Closing the wiring chamber at the back of a servo motor is this part's job, and it must come off for service. It drops into a recess 3.6 mm deep, measured from the ledge at its bottom, whose outline is a 53.9 mm square with the corners cut back to arms 34.9 mm wide; a rubber seal, 1.6 mm high and 1.1 mm wide, follows the ledge with its inner edge on a like outline of 50.9 and 31.9 mm, and has to be pressed to 1.2 mm, no more. Four countersunk M3 sealing screws at 22.4 mm to each side and 8 mm up and down from the centre enter bosses 6 mm wide, whose tops are level with the ledge, and must end flush, leads lie from 1.2 mm below the ledge, the motor meets dust and splashes, and 20,000 covers are needed yearly.

The squeeze of the seal should not depend on how hard someone turns a screw. So four round pads, 1.2 mm high, stand under the screws and meet the bosses when the seal is at its 1.2 mm.

The plate is 2.4 mm thick, which fills the rest of the recess, and its edge stays about 0.5 mm clear of the sides before coating. A wall 0.8 mm high follows the seal's inner edge: the seal is laid round it and bonded, and cannot be pushed inward.

A ring rib 36 mm across and 1.5 mm high stiffens the middle and stays 0.9 mm clear of the leads. The outer face has a shallow dish.

It is die-cast in A380 to final size, countersinks included, so it needs only tumbling and powder coat. The drafted edges let it leave the die.

CAD program (build123d, mm):

```python
"""Rear cover. Its pads stand on z = 0, and limit the squeeze of the seal."""

import math
from build123d import *

FRAME = 58
EDGE_R = 1
SHIELD_FLAT = 39
SHIELD_RELIEF_R = 2
TAIL_TAPER = 0.55
RIM = 1.3
RECESS = 3.6
COVER_SCREW_X = 22.4
COVER_SCREW_Y = 8
COVER_T, COVER_PLAY, COVER_PAD_D = 2.4, 0.3, 5.6
COVER_RIB_D, COVER_RIB_W, COVER_RIB_H = 36, 1.8, 1.5
COVER_DISH_D, COVER_DISH = 30, 0.5
SINK_D = 6.72
SEAL_W = 1.1
SEAL_CORNER = 1.8
SEAL_WALL_W, SEAL_WALL_H = 1.5, 0.8  # the seal is laid round this wall on the cover, and bonded
BASE = (Align.CENTER, Align.CENTER, Align.MIN)
COVER_PLACES = [(i * COVER_SCREW_X, j * COVER_SCREW_Y) for i in (1, -1) for j in (1, -1)]


def half_section(*points, round_at=(), radius=0.8):
    """A section through (diameter, z) points, to revolve about Z; the points numbered in round_at get a radius."""
    with BuildSketch(Plane.XZ, mode=Mode.PRIVATE) as section:
        Polygon(*[(d / 2, z) for d, z in points], align=None)
        if round_at:
            fillet([section.vertices().sort_by_distance((points[k][0] / 2, points[k][1], 0))[0] for k in round_at], radius)
    return section.sketch


def cross(z, width, flat, relief_r, edge_r=EDGE_R):
    """The body's outline: a square with its four corners relieved."""
    with BuildSketch(Plane.XY.offset(z), mode=Mode.PRIVATE) as outline:
        Rectangle(width, flat)
        Rectangle(flat, width)
        inner, outer = outline.vertices().group_by(lambda v: round(math.hypot(v.X, v.Y), 3))
        fillet(inner, relief_r)
        fillet([v for v in outline.vertices() if max(abs(v.X), abs(v.Y)) > width / 2 - 0.01], edge_r)
    return outline.sketch


def shield_outline(z, inset, edge_r=EDGE_R):
    return cross(z, FRAME - 2 * inset, SHIELD_FLAT - 2 * inset, SHIELD_RELIEF_R + inset, edge_r)


COVER_INSET = TAIL_TAPER + RIM + 0.2 + COVER_PLAY
COVER_PAD_H = RECESS - COVER_T
SEAL_INSET = COVER_INSET + 0.1


def seal_outline(z, inset):
    """So far inside the outer edge of the seal's foot."""
    return shield_outline(z, SEAL_INSET + inset, max(SEAL_CORNER - inset, 0.5))


def cast_countersink():
    with BuildPart(mode=Mode.PRIVATE) as sink:
        revolve(half_section((0, 0), (3.2, 0), (3.4, RECESS - (SINK_D - 3.4) / 2), (SINK_D, RECESS), (0, RECESS)), Axis.Z)
    return sink.part


with BuildPart() as cover:
    wall_top = COVER_PAD_H - SEAL_WALL_H
    loft([seal_outline(COVER_PAD_H, SEAL_W), seal_outline(wall_top, SEAL_W + 0.1)], ruled=True)
    loft([seal_outline(COVER_PAD_H, SEAL_W + SEAL_WALL_W), seal_outline(wall_top, SEAL_W + SEAL_WALL_W - 0.1)], ruled=True, mode=Mode.SUBTRACT)
    loft([shield_outline(COVER_PAD_H, SEAL_INSET), shield_outline(RECESS, COVER_INSET)], ruled=True)
    with Locations(*COVER_PLACES):
        Cone(COVER_PAD_D / 2 - 0.1, COVER_PAD_D / 2, COVER_PAD_H, align=BASE)
    rib_foot = COVER_PAD_H - COVER_RIB_H
    revolve(half_section((COVER_RIB_D, COVER_PAD_H), (COVER_RIB_D - 0.4, rib_foot), (COVER_RIB_D - 2 * COVER_RIB_W + 0.4, rib_foot), (COVER_RIB_D - 2 * COVER_RIB_W, COVER_PAD_H)), Axis.Z)
    revolve(half_section((0, RECESS), (COVER_DISH_D + 2, RECESS), (COVER_DISH_D, RECESS - COVER_DISH), (0, RECESS - COVER_DISH)), Axis.Z, mode=Mode.SUBTRACT)
    with Locations(*COVER_PLACES):
        add(cast_countersink(), mode=Mode.SUBTRACT)

result = cover.part
```
